We need the wall round a pressure sensor's electronics, which also carries the connector head and a plug-on display that the fitter pushes and twists on by hand. From the top of the 316L sensor block's 20.8 mm boss as zero, a 17.94 mm spigot rises 1.5 mm, the 15 mm sensor cell reaches 7.5 mm, and a 17 mm circuit board with its pins reaches 10.3 mm; the head's 17.94 mm spigot comes down from 20 to 11.5 mm and has three M2 threads at 14 mm height, at −28°, 92° and 212°, for countersunk screws 4 mm long whose heads may not stand out. It is welded to the block, holds no gas pressure and sees −26 to 74 °C; plan for 1,000 a year.

The housing is a plain sleeve, because both neighbours bring their own spigots. It is turned from 316L, the block's own grade, so the two weld without filler, and then passivated.

The 18 mm bore slides over both spigots with 0.06 mm of play and leaves 0.5 mm all round the circuit board. The length of 20 mm brings its upper end to the head's flange.

The screw heads decide the wall. Each countersink is 4.5 mm wide and sunk 0.3 mm below the outside, measured on the hole's axis. The round outside falls away by 0.24 mm across that width, so at 0.2 mm the rim of a full-sized head could stand out by 0.04 mm at two sides. The 90° cone needs another 1.15 mm to narrow to the 2.2 mm hole. A wall of 1.65 mm leaves 0.2 mm of straight hole beneath. At 1.45 mm the cone would reach the bore and the head would bear on a knife edge.

This wall makes the outside 21.3 mm, which overhangs the boss by 0.25 mm. The three holes stand 14 mm up, 120° apart, in line with the head's threads.

CAD program (OpenSCAD, mm):

```openscad
// Sensor housing.

$fn = 96;

HOUSING_D = 21.3;
HOUSING_L = 20;
HOUSING_SCREW_Z = 14;
HOUSING_SCREWS = [-28, 92, 212];
HOUSING_BORE = 18;
SCREW_HEAD = 4.5;
SCREW_CLEAR = 2.2;

eps = 0.01;

module make_tube(length, d, bore) {
    difference() {
        cylinder(h = length, d = d);
        translate([0, 0, -eps])
            cylinder(h = length + 2 * eps, d = bore);
    }
}

// 90 degree countersink: head seat at z = 0, screw pointing down
module countersink_hole(clear, head, depth) {
    rotate_extrude()
        polygon([
            [0, -depth],
            [clear / 2, -depth],
            [clear / 2, -(head - clear) / 2],
            [head / 2, 0],
            [head / 2, depth],
            [0, depth]
        ]);
}

module housing() {
    difference() {
        make_tube(HOUSING_L, HOUSING_D, HOUSING_BORE);
        for (a = HOUSING_SCREWS)
            rotate([0, 0, a])
                translate([HOUSING_D / 2 - 0.3, 0, HOUSING_SCREW_Z])  // the round outside falls away by 0.24 across a head
                    rotate([0, 90, 0])
                        countersink_hole(SCREW_CLEAR, SCREW_HEAD, 3);
    }
}

housing();
```
